A walking robot's thigh is two aluminium plates, 7 mm thick with 64 mm between them, joined by a block at the top. We need a second tie near the knee, centred 50 mm above the knee axis as measured along the plates' straight front edge. It has to finish flush with that edge and stay within 20 mm of it, because the shank swings behind. M5 screws come through both plates. Two printed covers meet at the middle of its front face, and each needs a pair of M3 threads there, 24 mm apart across the thigh. When the robot lands on the edge of one foot, 1,100 N runs down one plate and up the other; assume this part carries all of it as shear. We build 200 a year, for indoor use.

The part has to stop two plates sliding past each other and give four cover screws a home. A plain block does both: 32 mm along the edge, 14 mm deep and 64 mm long. It is milled from 6061 and anodised. Stronger alloy isn't needed, since 1,100 N × 32 mm over a 14 × 32 section gives only 15 MPa.

Each end has two M5 threads 18 mm apart, midway through the depth, so the screws clamp the ends and resist racking. They are 13.5 mm deep, and their drill points stop about 16 mm from the middle. The M3 threads lie 12 mm either side of the middle, in line with the M5 ones, so the two sets of holes miss each other by about 2.5 mm. The M3 pairs are also 18 mm apart along the edge, one pair for each cover, with the seam between them. Nothing is pocketed: the block is small, and each pocket would cost another cut.

The model, in build123d:

```python
"""Thigh spacer. The origin is the middle of its front face: X runs down the edge toward the knee, Y backward into the block, Z across the thigh."""

from build123d import *

PITCH = {2: 0.4, 2.5: 0.45, 3: 0.5, 4: 0.7, 5: 0.8, 6: 1.0, 8: 1.25, 10: 1.5, 12: 1.75}
THIGH = 340
KNEE_DRIVE = 202  # below the hip centre
KNEE_LINK = THIGH - KNEE_DRIVE
THIGH_GAP = 64
KNEE_R = 30
THIGH_TAPER = 8
THIGH_THREAD = 13.5
SPACER_AT, SPACER_L, SPACER_T, SPACER_PITCH = 50, 32, 14, 18  # above the knee
COVER_SCREW_PITCH = 24
Y = Vector(0, 1, 0)
Z = Vector(0, 0, 1)
DOWN = (Align.CENTER, Align.CENTER, Align.MAX)
FLIP = Rot(180, 0, 0)


def frame(at=(0, 0, 0), z=Z, x=None):
    return Plane(origin=at, x_dir=x, z_dir=z).location


def lift(z):
    return Pos(0, 0, z)


def moved(at, places):
    return [at * place for place in places]


def drilled(places, d, depth):
    with Locations(*places):
        Cylinder(d / 2, depth, align=DOWN, mode=Mode.SUBTRACT)


def tapped(places, m, depth, run_out=3):
    """Blind threads, drilled a few pitches deeper."""
    drilled(places, m, depth)
    drilled(places, m - PITCH[m], depth + run_out * PITCH[m])


KNEE = Pos(KNEE_LINK, 0, 0)


def spacer_frame(edge=-1):
    """The middle of the spacer's face on the thigh's front edge (or, for edge = 1, its mirror image)."""
    return KNEE * Rot(0, 0, -edge * THIGH_TAPER) * Pos(-SPACER_AT, edge * KNEE_R)


def spacer_screws(edge=-1):
    return [spacer_frame(edge) * Pos(side * SPACER_PITCH / 2, -edge * SPACER_T / 2) for side in (-1, 1)]


def spacer_cover_screws(end):
    return [spacer_frame() * frame((end * SPACER_PITCH / 2, 0, side * COVER_SCREW_PITCH / 2), -Y) for side in (-1, 1)]


with BuildPart() as spacer:
    Box(SPACER_L, SPACER_T, THIGH_GAP, align=(Align.CENTER, Align.MIN, Align.CENTER))
    own = spacer_frame().inverse()
    for place in moved(own, spacer_screws()):
        tapped([place * lift(THIGH_GAP / 2), place * FLIP * lift(THIGH_GAP / 2)], 5, THIGH_THREAD)
    tapped(moved(own, spacer_cover_screws(-1) + spacer_cover_screws(1)), 3, 8)

result = spacer.part
```
